- Carries two 7 kg tools, each 250 mm from a tool changer's vertical shaft.
- Origin: shaft axis, 1.1 mm below the spindle nose; x outward, z up. Ends repeat at 180°.
- Shaft: 40 mm, from a shoulder at z 65 to z −25. A 65 mm locking ring, 26 long, and a 76 mm cap fit from below.
- Claws: 12 mm tail, top at z 0, x from 147, y 0 to −37.5; M6 at (172, −10), (200, −10), (158, −29), (186, −29); 6 mm dowels at (158, −10), (200, −29).
- Plungers: along x at y 19, z −10; 16 mm body, spring seat at x 85, 12 mm tail to x 44; M8 stop from below at x 170.
- Locking pins: vertical at (47, 19); 7 mm stem, 12 mm foot rising to z −3, M18 × 1.5 cup below.
- Loads: 250 N up per tool; 60 N m about the shaft.
- Coolant, chips. 300 a year.

One bar has to grip the shaft and house a claw, a plunger and a locking pin at each end. I mill it from 42CrMo4, because the locking ring spreads a wall of only 12.5 mm between its 65 mm recess and the 90 mm hub. The hub reaches up to the shaft's shoulder.

The bar is 75 × 25 mm and ends 206 mm out. Half its width is pocketed 12 mm deep for the claw. The other half keeps its full depth for the 16 mm plunger bore, with 2 mm above it and 7 mm below, where the stop screw has its thread. The drill's point seats the spring. The pocket clears the claw by 0.2 mm, so in plan the dowels alone place it.

The locking pin stands 50.7 mm from the axis, and its stem passes the hub by about 2 mm. Across the cup's thread, 250 N × 203 mm on about 5,900 mm³ gives 9 MPa.

CAD program (build123d, mm):

```python
"""Arm."""

from build123d import *

ARM_SEAT = 40
CLAMP_D = 65
ARM_END = 206
ARM_W = 75
ARM_T = 25
HUB_D = 90
HUB_L = 65
CLAMP_DEEP = 28
RIDGE_Z = -10
CLAW_TAIL = 147
CLAW_T = 12
CLAW_SCREWS, CLAW_DOWELS = [(172, -10), (200, -10), (158, -29), (186, -29)], [(158, -10), (200, -29)]
PLUNGER_Y = 19
PLUNGER_D = 16
STEM_D = 12
PLUNGER_STROKE = 10
PLUNGER_TAIL = 54
SPRING_X = (85, 145)
STOP_X = 170
PIN_X = 47
PIN_D = 7
PIN_BODY = 12
PIN_Z = (-35, -17)
PIN_STROKE = 14
CUP_THREAD = 18
CUP_TAP = 10


def drill(d, deep):
    """A hole from z = 0 downward at each current location."""
    Cylinder(d / 2, deep, align=(Align.CENTER, Align.CENTER, Align.MAX), mode=Mode.SUBTRACT)


UNDER = Rot(180, 0, 0)
RIGHT = Rot(0, 90, 0)
ENDS = [Rot(0, 0, 0), Rot(0, 0, 180)]
PLUNGER_AXIS = Pos(0, PLUNGER_Y, RIDGE_Z) * RIGHT
STOP_AT = Pos(STOP_X, PLUNGER_Y, -ARM_T) * UNDER


def arm_outline():
    with BuildSketch() as outline:
        Rectangle(2 * ARM_END, ARM_W)
        Circle(HUB_D / 2)
        fillet([v for v in vertices() if abs(v.X) < HUB_D / 2 and abs(v.Y) > 1], 11)
        fillet([v for v in vertices() if abs(v.X) > HUB_D], 0.5)
    return outline.sketch


def claw_seat():
    with BuildSketch() as seat:
        with Locations((CLAW_TAIL - 0.2, 0.2)):
            RectangleRounded(100, 60, 7, align=(Align.MIN, Align.MAX))
    return seat.sketch


with BuildPart() as arm:
    extrude(arm_outline(), -ARM_T)
    Cylinder(HUB_D / 2, HUB_L, align=(Align.CENTER, Align.CENTER, Align.MIN))
    Hole(ARM_SEAT / 2)
    with Locations(Pos(0, 0, -ARM_T) * UNDER):
        drill(CLAMP_D, CLAMP_DEEP)
    for end in ENDS:
        extrude(end * claw_seat(), -CLAW_T, mode=Mode.SUBTRACT)
        with Locations(*[end * Pos(*p) for p in CLAW_SCREWS + CLAW_DOWELS]):
            drill(6, ARM_T)
        with Locations(end * PLUNGER_AXIS * Pos(0, 0, ARM_END)):
            drill(PLUNGER_D, ARM_END - SPRING_X[0])
            with Locations((0, 0, SPRING_X[0] - ARM_END)):  # the drill's point seats the spring
                Cone(0, PLUNGER_D / 2, 0.3 * PLUNGER_D, align=(Align.CENTER, Align.CENTER, Align.MAX), mode=Mode.SUBTRACT)
            drill(STEM_D, ARM_END - PLUNGER_TAIL + PLUNGER_STROKE + 2)
        with Locations(end * STOP_AT):
            drill(8, ARM_T + RIDGE_Z)
        with Locations(end * Pos(PIN_X, PLUNGER_Y, -ARM_T) * UNDER):
            drill(PIN_D, ARM_T)
            drill(PIN_BODY, ARM_T + PIN_Z[1] + PIN_STROKE)
            drill(CUP_THREAD, CUP_TAP)
            drill(CUP_THREAD - 1.5, CUP_TAP + 2.5)

result = arm.part
```
